A robot's leaning spine must be joined to its 12 mm steel floor plate. Datum: the centre line on the plate's top, at the front screw row; y runs rearward. From below come M8 × 25 screws at x ±23, y 0 and 20, and 5 mm dowels at (±39, 0), standing 8 mm proud. The spine's face leans forward 27 degrees from the vertical, and its lower edge lies at y 32, 15 mm up. Measured up that face from the edge, M8 bolts come at ±39, 11 and 31 mm, and dowels at ±14, 21 mm. A deck cover is screwed with M4 at (±40, −2), 57 mm up. Three 5 mm and two 3 mm cables pass along the centre line on the plate. A pivot screw ends at y −10. Casters need circles of 66 mm radius about (±102, −48). A sill strike gives a pitching moment of 390 N·m. Build 500 a year.

This is a wedge with threads in three faces. At 500 a year I saw it from 6061 flat bar and mill it, cutting the sloped seat in sloped soft jaws. A casting would still need every face machined.

The block is 96 mm wide, 45 mm deep at the plate and 57 mm high. Its front stands 1 mm behind the pivot screw, and its front corners lie 66.6 mm from the caster axes, so it fills the room there is. Depth matters: tipping about the front edge, 390 N·m pulls the rear plate screws with about 6.1 kN each. The threads are 16 mm deep, so the screws engage over 13 mm.

A tunnel 26 mm wide and 16 mm high lets the cables through on the centre line. Of each dowel pair, one sits in a reamed 5.02 mm hole and the other in a slot 6 mm long that points at it. That fixes position and angle without matching the two hole distances.

The model, in build123d:

```python
"""Foot block. Its origin lies on the plate's top at the block's front edge, 9 mm ahead of the front screw row; y runs rearward.
FOOT_FRONT and the spots on the plate count y from the robot's drive axle, 354 mm ahead of that origin."""

import math
from build123d import *

SUB = Mode.SUBTRACT
DOWN = (Align.CENTER, Align.CENTER, Align.MAX)
SIDES = (-1, 1)
PITCH = {3: 0.5, 4: 0.7, 5: 0.8, 6: 1, 8: 1.25, 10: 1.5}
CORE = {3: 2.5, 4: 3.3, 5: 4.2, 6: 5, 8: 6.8, 10: 8.5}
TAP_DEPTH = {3: 7.5, 4: 9, 6: 17, 8: 16}  # of blind threads
DOWEL = 5
DOWEL_SLIP = 5.02
DOWEL_DEPTH = 10
DOWEL_SLOT, DOWEL_SLOT_DEPTH, DOWEL_LEAD = 6, 9, 0.5  # the second dowel of each pair stands in a slot, which takes up the scatter of their distance


def pairs(*spots):
    """Each spot on both sides of the centre line."""
    return [(s * x, *rest) for s in SIDES for x, *rest in spots]


def polar(r, angle):
    return r * math.cos(math.radians(angle)), r * math.sin(math.radians(angle))


def tan(angle):
    return math.tan(math.radians(angle))


SKIRT_Z = 26
DECK_SCREWS = pairs((40, 361))
CHASSIS_T = 12
FLOOR = SKIRT_Z + CHASSIS_T
TUNNEL = (26, 16, 4)  # width, height, corner of the cable way
SPINE_AT = (0, 108, 850)
SPINE_R = 970
SPINE_LEAN = 27
SPINE_LEG = 400
FOOT_BOLTS, FOOT_DOWELS = pairs((39, 11), (39, 31)), pairs((14, 21))
FOOT_HALF, FOOT_FRONT, FOOT_DEPTH, FOOT_TOP = 48, 354, 45, 95
FOOT_SCREWS, FOOT_PINS = pairs((23, 363), (23, 383)), pairs((39, 363))
BEND_X, BEND_Y = polar(1, SPINE_LEAN)
SPINE_FOOT = Plane((0, SPINE_R * (1 - BEND_X) + SPINE_LEG * BEND_Y, -SPINE_R * BEND_Y - SPINE_LEG * BEND_X), x_dir=(1, 0, 0), z_dir=(0, -BEND_X, -BEND_Y))
FOOT_FACE = Plane(Vector(SPINE_AT) + SPINE_FOOT.origin, x_dir=(1, 0, 0), z_dir=SPINE_FOOT.z_dir)


def at(spots, z=0, plane=Plane.XY, flip=False):
    """Places on a plane, z along its normal; flip turns them over."""
    return [plane.location * Location((x, y, z), (180 * flip, 0, 0)) for x, y in spots]


def bore(d, depth):
    Cylinder(d / 2, depth, align=DOWN, mode=SUB)


def drilled(d, depth, point=140):
    """A blind hole that ends in the drill's point."""
    bore(d, depth)
    with Locations((0, 0, -depth)):
        Cone(0, d / 2, d / 2 / tan(point / 2), align=DOWN, mode=SUB)


def tapped(d, depth=None, point=140):
    depth = depth or TAP_DEPTH[d]
    bore(d, depth)
    drilled(CORE[d], depth + 3 * PITCH[d], point)


def countersink(across, d):
    Cone(d / 2, across / 2, (across - d) / 2, align=DOWN, mode=SUB)


def dowel_seats(places, depth=DOWEL_DEPTH):
    """A reamed hole for the first dowel and, for the second, a slot that points at it; both have a lead-in."""
    hole, slot = places
    with Locations(hole):
        drilled(DOWEL_SLIP, depth)
        countersink(DOWEL + 2 * DOWEL_LEAD, DOWEL_SLIP)
    face = Plane(slot.position, x_dir=hole.position - slot.position, z_dir=slot.z_axis.direction)
    for grow, deep, taper in ((0, DOWEL_SLOT_DEPTH, 0), (2 * DOWEL_LEAD, DOWEL_LEAD, 45)):
        with BuildSketch(face) as mouth:
            SlotOverall(DOWEL_SLOT + grow, DOWEL_SLIP + grow)
        extrude(mouth.sketch, -deep, taper=taper, mode=SUB)


def tunnel(plane, length):
    w, h, r = TUNNEL
    with BuildSketch(plane) as section:
        RectangleRounded(w, 2 * h, r)
    extrude(section.sketch, length, both=True, mode=SUB)


FOOT_SLOPE = Plane(FOOT_FACE.origin - Vector(0, FOOT_FRONT, FLOOR), x_dir=(1, 0, 0), z_dir=FOOT_FACE.z_dir)

with BuildPart() as block:
    Box(2 * FOOT_HALF, FOOT_DEPTH, FOOT_TOP - FLOOR, align=(Align.CENTER, Align.MIN, Align.MIN))
    split(bisect_by=FOOT_SLOPE)
    tunnel(Plane.XZ, 60)
    with Locations(at([(x, y - FOOT_FRONT) for x, y in FOOT_SCREWS], flip=True), at(FOOT_BOLTS, 0, FOOT_SLOPE, flip=True)):
        tapped(8)
    with Locations(at([(x, y - FOOT_FRONT) for x, y in DECK_SCREWS], FOOT_TOP - FLOOR)):
        tapped(4)
    dowel_seats(at([(x, y - FOOT_FRONT) for x, y in FOOT_PINS], flip=True))
    dowel_seats(at(FOOT_DOWELS, 0, FOOT_SLOPE, flip=True))

result = block.part
```
